- Left end of a rack desk: front leg, worktop support and rack cheek. Points are (y from the desk's front edge, z from the floor).
- Worktop: underside z = 740, back to y = 475; connector bolts at y = 224, 416 and dowels at 48, 384, all 9 mm from the inner face.
- Inner face, x = −753. Shelf bolts (615, 890), (775, 890), dowels (647, 890), (743, 890). Apron bolts (567, 616), (567, 680), dowels (567, 552), (567, 648). Knee board bolt (440, 486), dowels (462, 509), (485, 532).
- Rack rail: face leans back 31° through (541, 822); screws (530, 767), (552, 803), (573, 839).
- Outer face, x = −778. Rear leg: M6 bolts (70, 724), (330, 700), (630, 700), (530, 490); dowels (270, 715), (620, 620).
- Foot: 5 mm glide at y = 71, up to 670 N.
- 600 a year.

All three jobs go into one board, so the load runs from arm and cheek to the foot without a joint. The faces 25 mm apart set its thickness. That is enough for the cross boards' bolts to cut their own thread, in pilots 16 deep, with no inserts.

The front of the leg and the front of the cheek lie on one 31° line, parallel to the rail. As cut, it lies 12 mm ahead of the rail's face, measured level. The back edge leans 44°, so the leg widens upwards from a 64 mm foot as the bending grows. With 670 N on the foot the stress peaks at about 2 MPa, 150 to 200 mm up.

It is routed from black melamine-faced MDF, 1.5 mm under size for edge band. Where arm meets cheek the corner has a 7 mm cutter radius; open bends are 30 mm so that the band can follow.

The arm's two cam bores open on the inner face. The rear leg's bolts pass through 6.6 mm holes, and its dowels sit in holes 19 mm deep, bored from outside.

The model, in FreeCAD:

```python
"""Side left, drawn flat: X is the brief's y, Y its z; Z = 0 is mid-thickness (x = -765.5), inner face up."""

import FreeCAD as App
import Part
from FreeCAD import Vector
from math import cos, radians, sin, tan

THICK, THIN = 25, 18
BAND = 1.5
CORNER, NOOK, SWEEP = 3, 7, 30  # outline radii as cut: outside, tight inside, open bends
DESK_H = 765
ARM_TOP = DESK_H - THICK
GLIDE_H = 5
SOLE = GLIDE_H + BAND
HEIGHT, DEPTH = 902, 820
LEAN, BACK_LEAN = 31, 44
TOE, HEEL = 39, 103
NOSE_Y, NOSE_Z, CROTCH_Z = 17, 674, 560
LEG_BOLTS = [(70, 724), (330, 700), (630, 700), (530, 490)]
LEG_DOWELS = [(270, 715), (620, 620)]
SHELF_Y = 695
SHELF_DROP = 3
SHELF_UNDER = HEIGHT - SHELF_DROP - THIN
APRON_Y = 567
APRON_Z = 616
KNEE_Y = 461
KNEE_Z = 508
RAIL_Z, RAIL_SETBACK = 821.5, 12
RAIL_SCREWS = (-52, -10, 32)
RAIL_SCREW_BACK = 19
CAM_EDGE, CAM_AXIS = 24, THIN / 2
CAM_BORE, CAM_WAY = (15, 13.5), (8, CAM_EDGE)
LONG_GRIP = 15
LONG_PILOT = (5, LONG_GRIP + 1)
DOWEL_D, DOWEL_L, DOWEL_GRIP, DOWEL_ROOM = 8, 30, 11.5, 0.5
DOWEL_FACE, DOWEL_EDGE = (DOWEL_D, DOWEL_GRIP + DOWEL_ROOM), (DOWEL_D, DOWEL_L - DOWEL_GRIP + DOWEL_ROOM)
LEG_BOLT_HOLE = (6.6, THICK)
SCREW_PILOT = (2.8, THIN)
GLIDE_PILOT = (SCREW_PILOT[0], 20)
SHELF_FITTINGS = (-80, 80), (-48, 48)
APRON_FITTINGS = (0, 64), (-64, 32)
KNEE_FITTINGS = (-30,), (2, 34)
SIDE_ARM_FITTINGS = (224, 416), (48, 384)


def leaning(foot, angle, z):
    """The point at height z on an edge that leans back from a foot."""
    return foot + (z - SOLE) * tan(radians(angle)), z


def drill(shape, size, start, direction):
    diameter, depth = size
    return shape.cut(Part.makeCylinder(diameter / 2, depth, start, direction))


KNEE_UP = sin(radians(BACK_LEAN)), cos(radians(BACK_LEAN))
LONG_BOLTS, DOWELS = (
    [(SHELF_Y + s, SHELF_UNDER + THIN / 2) for s in shelf]
    + [(APRON_Y, APRON_Z + s) for s in apron]
    + [(KNEE_Y + s * KNEE_UP[0], KNEE_Z + s * KNEE_UP[1]) for s in knee]
    for shelf, apron, knee in zip(SHELF_FITTINGS, APRON_FITTINGS, KNEE_FITTINGS)
)
FRONT_FOOT = (TOE + HEEL) / 2
RACK_IN = cos(radians(LEAN)), -sin(radians(LEAN))  # the way a unit slides in
RAIL_Y = leaning(TOE + RAIL_SETBACK, LEAN, RAIL_Z)[0]
SCREWS = [(RAIL_Y - x * RACK_IN[1] + RAIL_SCREW_BACK * RACK_IN[0],
           RAIL_Z + x * RACK_IN[0] + RAIL_SCREW_BACK * RACK_IN[1]) for x in RAIL_SCREWS]

SIDE_EDGE = [((BAND, ARM_TOP), 0), ((NOSE_Y, NOSE_Z), CORNER), (leaning(TOE, LEAN, CROTCH_Z), SWEEP),
             ((TOE, SOLE), CORNER), ((HEEL, SOLE), CORNER),
             ((DEPTH - BAND, SOLE + (DEPTH - BAND - HEEL) / tan(radians(BACK_LEAN))), SWEEP),
             ((DEPTH - BAND, HEIGHT - BAND), CORNER), (leaning(TOE, LEAN, HEIGHT - BAND), CORNER)]
SIDE_CORNERS = [*SIDE_EDGE, (leaning(TOE, LEAN, ARM_TOP), NOOK)]

outline = [Vector(y, z, -THICK / 2) for (y, z), radius in SIDE_CORNERS]
part = Part.Face(Part.makePolygon(outline + outline[:1])).extrude(Vector(0, 0, THICK))
for (y, z), radius in SIDE_CORNERS:
    if radius:
        corner = [e for e in part.Edges if e.CenterOfMass.distanceToPoint(Vector(y, z, 0)) < 0.01]
        part = part.makeFillet(radius, corner)

# inner face
for points, size in [
    ([(s, ARM_TOP - CAM_EDGE) for s in SIDE_ARM_FITTINGS[0]], CAM_BORE),
    (LONG_BOLTS, LONG_PILOT),
    (DOWELS, DOWEL_FACE),
    (LEG_BOLTS, LEG_BOLT_HOLE),
    (SCREWS, SCREW_PILOT),
]:
    for y, z in points:
        part = drill(part, size, Vector(y, z, THICK / 2), Vector(0, 0, -1))

# sole
part = drill(part, GLIDE_PILOT, Vector(FRONT_FOOT, SOLE, 0), Vector(0, 1, 0))

# outer face
for y, z in LEG_DOWELS:
    part = drill(part, DOWEL_EDGE, Vector(y, z, -THICK / 2), Vector(0, 0, 1))

# top edge of the arm
for spots, size in zip(SIDE_ARM_FITTINGS, (CAM_WAY, DOWEL_EDGE)):
    for s in spots:
        part = drill(part, size, Vector(s, ARM_TOP, THICK / 2 - CAM_AXIS), Vector(0, -1, 0))

result = part
Part.show(result)
```
